This part closes the top half of a 143 mm ball-shaped pet robot of 0.6 kg that dogs knock over, and 50,000 are needed a year. With the ball's centre as datum, it meets the lower half at the equator, over a lip 141 mm across and 1.8 mm high, and sits on four screw towers that end 12 mm up, at 53 mm to each side and 34 mm ahead, and at 42 mm to each side and 42.5 mm behind; a crest 18 mm wide is screwed on from inside, on faces 72 mm up at 12 mm behind and 61 mm up at 42 mm behind. A black visor of 69.2 mm radius and 59 mm width, reaching from 60° below level to 77° above, rolls up 45° behind an opening that must never show its edges, and each side holds the upper half of an oval cap, 47 × 58.8 mm, whose 51 × 62.6 mm shoulder ends 62.2 mm from the centre.

The shell is seen from all sides and gets knocked, so I mould it in white PC-ABS, which is tougher than plain ABS. The wall is 1.8 mm. That puts its inside at 69.7 mm radius and leaves the visor 0.5 mm.

The window is 55 mm wide and ends 73.4° above level, so the visor laps it by about 2 mm at the sides and 4 mm at the top. Its edge is bevelled outward.

Everything draws straight up or down, so the mould needs no slides. The sprue sits at the pole, where the crest hides it. At the equator a 1.7 mm deep recess takes the lip with 0.1 mm of play round its outside, and a 0.3 mm gap shows as an even line. Gap and recess add up to 2 mm, which leaves 0.2 mm over the 1.8 mm lip. A recess 1.5 mm deep would leave none, and a lip moulded slightly tall would then hold the shell off its towers.

Four bosses take the screws from below, each tied to the wall by a rib. Three ribs a side wedge each cap's shoulder against the wall. All these ribs are 0.9 mm at the tip, half the wall, to limit sink marks.

The model, in FreeCAD:

```python
"""Upper shell."""

import math
import FreeCAD as App
import Part
from FreeCAD import Vector

UP = Vector(0, 0, 1)
DOWN = Vector(0, 0, -1)
SIDES = (1, -1)
DRAFT, DEEP_DRAFT = 1, 0.6
SMALL_CLEAR = 2.5
LARGE_PILOT = 2.05
LARGE_BOSS = 5.4
BALL_R = 71.5
WALL = 1.8
ROOM_R = BALL_R - WALL
SEAM_GAP, LIP_H, LIP_T = 0.3, 1.8, 0.8
RIB_T = 0.9  # at the tip of a rib behind the gloss
TOWERS = [(s * x, y) for x, y in ((53, -34), (42, 42.5)) for s in SIDES]
TOWER_TOP = 12
WINDOW = [(0, -13.4), (9.5, -13.3), (17, -12.8), (22, -11.7), (25.4, -9.7), (27.2, -5.8), (27.6, 0), (27.4, 17), (26.8, 36),
          (26, 50), (24.8, 61), (22.6, 67.5), (19, 71.2), (13.5, 72.8), (7, 73.3), (0, 73.4)]
WINDOW_LAND, WINDOW_BEVEL = 0.5, 2.1
CHEEK_OVAL = (32, 37.3)
CAP_OVAL = (23.5, 29.4)
CAP_SKIRT_OVAL = (25.5, 31.3)
RIM_OVAL = (19.3, 23.8)
RIM_X = 70.9
CHEEK_SLOPE = (2, 1.46)
CAP_PLAY = 0.15
CONE_SINK = 1.2
CAP_BACK = 62.2
CAP_CRUSH = 0.08
KEEPERS_Y = (-7, 0, 7)
GUIDE_Y = (22.5, 26.2)
CREST_PADS = [(12, 72), (42, 61)]
CREST_PAD_D = 7.6
CREST_PAD_T = 1.5


def lean(length, draft=DRAFT):
    return length * math.tan(math.radians(draft))


def boss(tip, way, d, length, draft=DRAFT):
    """A drafted round boss that points along way and is d across at its tip."""
    return Part.makeCone(d / 2 + lean(length, draft), d / 2, length, Vector(*tip) - way * length, way)


def bore(mouth, way, d, depth, draft=0):
    """A hole that runs along way and is d across at its mouth."""
    if draft:
        return Part.makeCone(d / 2, d / 2 - lean(depth, draft), depth, Vector(*mouth), way)
    return Part.makeCylinder(d / 2, depth, Vector(*mouth), way)


def pilot(mouth, way, d, depth):
    """The cored hole of a thread-forming screw, with its lead-in."""
    mouth = Vector(*mouth)
    lead = Part.makeCone(d / 2 + 0.3, d / 2, 0.3, mouth, way)
    core = Part.makeCone(d / 2, d / 2 - lean(depth, DEEP_DRAFT), depth - 0.3, mouth + way * 0.3, way)
    return lead.fuse(core)


def rib(x, y, z, draft=DEEP_DRAFT):
    """A drafted block that hangs from z[0] down to z[1]; the spans x and y hold at its tip."""
    height = z[0] - z[1]
    grow = lean(height, draft)
    x, y = sorted(x), sorted(y)
    block = Part.makeWedge(x[0] - grow, 0, y[0] - grow, y[0], x[0],
                           x[1] + grow, height, y[1] + grow, y[1], x[1])
    block.rotate(Vector(0, 0, 0), Vector(1, 0, 0), -90)
    block.translate(Vector(0, 0, z[0]))
    return block


def span(middle, size):
    return middle - size / 2, middle + size / 2


def sided(side, values):
    return tuple(side * v for v in values)


def oval(z, size, grow=0):
    """An ellipse across z, with its half widths along x and y."""
    a, b = size[0] + grow, size[1] + grow
    if a >= b:
        major, minor = Vector(a, 0, z), Vector(0, b, z)
    else:
        major, minor = Vector(0, b, z), Vector(-a, 0, z)
    return Part.Wire([Part.Ellipse(major, minor, Vector(0, 0, z)).toShape()])


def ball(inset=0):
    """The sphere, inset from the outside."""
    return Part.makeSphere(BALL_R - inset).rotated(Vector(0, 0, 0), UP, -90)


def cheek_cone(start, end, sunk=0):
    """The oval cone of a side, about z."""
    size = lambda x: [r + slope * (RIM_X - sunk - x) for r, slope in zip(RIM_OVAL, CHEEK_SLOPE)]
    return Part.makeLoft([oval(x, size(x)) for x in (start, end)], True, True)


def skin(inset=0):
    """The ball with its two cheeks, inset from the outside."""
    sunk = CONE_SINK * inset
    prism = Part.Face(oval(54, CHEEK_OVAL, -inset)).extrude(Vector(0, 0, 18))
    cheek = cheek_cone(58 - sunk, 71 - sunk, sunk).common(prism)
    body = ball(inset)
    for s in SIDES:
        turn = App.Rotation(Vector(0, -s, 0), Vector(0, 0, -1), Vector(s, 0, 0), "ZXY")
        body = body.fuse(cheek.transformed(App.Placement(Vector(0, 0, 0), turn).toMatrix()))
    return body.removeSplitter()


def cap_opening():
    prism = Part.Face(oval(-100, CAP_OVAL, CAP_PLAY)).extrude(Vector(0, 0, 200))
    turn = App.Rotation(Vector(0, 1, 0), Vector(0, 0, 1), Vector(1, 0, 0), "ZXY")
    return prism.transformed(App.Placement(Vector(0, 0, 0), turn).toMatrix())


def window_edges():
    """The window's edge at the foot of its bevel, and where the bevel has left the ball."""
    r = ROOM_R + WINDOW_LAND
    marks = WINDOW + [(-x, a) for x, a in WINDOW[-2:0:-1]]
    foot = [Vector(x, 0, 0) + Vector(0, -math.cos(math.radians(a)), math.sin(math.radians(a))) * math.sqrt(r * r - x * x) for x, a in marks]
    top = []
    for before, point, after in zip(foot[-1:] + foot, foot, foot[1:] + foot[:1]):
        outward = ((after - point).normalize() + (point - before).normalize()).cross(point).normalize()
        top.append(point + (outward * WINDOW_BEVEL + Vector(point).normalize() * (BALL_R - r)) * 1.4)
    return foot, top


def window():
    foot, top = window_edges()
    run = [0.0]
    for a, b in zip(foot, foot[1:] + foot[:1]):
        run.append(run[-1] + (b - a).Length)
    rings = []
    for points in (foot, top):
        curve = Part.BSplineCurve()
        curve.interpolate(Points=points, PeriodicFlag=True, Parameters=run)
        rings.append(Part.Wire([curve.toShape()]))
    return Part.makeLoft([Part.Vertex(0, 0, 0), *rings, Part.Vertex(0, -170, 100)], True, True)


def tie(x, y, z):
    """A thin rib from a screw boss straight out to the shell's wall."""
    web = rib((math.hypot(x, y), BALL_R + 2), span(0, RIB_T), z, draft=0.5)
    return web.rotated(Vector(0, 0, 0), UP, math.degrees(math.atan2(y, x)))


def lead_in(side, z):
    """The ramp on a keeper's tip at that height, which takes the skirt of a cap."""
    reach = GUIDE_Y[1] - 0.5
    points = [Vector(side * (CAP_BACK + x), -reach, z + h) for x, h in ((-0.7, -0.1), (0.2, -0.1), (0.2, 2.6))]
    return Part.Face(Part.makePolygon(points + points[:1])).extrude(Vector(0, 2 * reach, 0))


def cap_keepers():
    """Three gussets behind the skirt of each cap. Their draft wedges its shoulder against the cheek, and they take a hand's push on it."""
    tip = CAP_OVAL[1] - 3
    face = CAP_BACK + CAP_CRUSH - lean(CAP_SKIRT_OVAL[1] - tip, DEEP_DRAFT)
    keepers = []
    for s in SIDES:
        ramp = lead_in(s, tip)
        for y in KEEPERS_Y:
            keepers.append(rib(sided(s, (face - 6, face)), span(y, RIB_T), (46, tip)).cut(ramp))
    return keepers


fittings = []
for x, y in TOWERS:
    fittings.append(boss((x, y, TOWER_TOP), DOWN, LARGE_BOSS - 0.4, 32, DEEP_DRAFT))
    fittings.append(tie(x, y, (42, TOWER_TOP + 1)))
fittings += cap_keepers()
fittings = fittings[0].multiFuse(fittings[1:]).removeSplitter()
fittings = fittings.common(skin(WALL / 2))

shell = skin().common(Part.makeBox(200, 200, 100, Vector(-100, -100, SEAM_GAP)))
for y, z in CREST_PADS:
    shell = shell.fuse(boss((0, y, z), UP, CREST_PAD_D, 8))
shell = shell.fuse(boss((0, 0, CREST_PADS[0][1]), UP, 6, 2))  # the sprue's pad, under the crest
shell = shell.cut(skin(WALL))
shell = shell.cut(bore((0, 0, 0), UP, 2 * (ROOM_R + LIP_T + 0.1), LIP_H + 0.2, DRAFT))  # clear over the lip, so that the towers carry the shell
shell = shell.cut(window())
shell = shell.cut(cap_opening())
shell = shell.fuse(fittings).removeSplitter()
for x, y in TOWERS:  # cored up to the wall
    depth = math.sqrt(ROOM_R ** 2 - (math.hypot(x, y) + LARGE_PILOT / 2) ** 2) - TOWER_TOP
    shell = shell.cut(pilot((x, y, TOWER_TOP), UP, LARGE_PILOT, depth))
for y, z in CREST_PADS:
    shell = shell.cut(boss((0, y, z - CREST_PAD_T), UP, 4.8, 8))
    shell = shell.cut(bore((0, y, z), DOWN, SMALL_CLEAR, 3))

result = shell
Part.show(result)
```
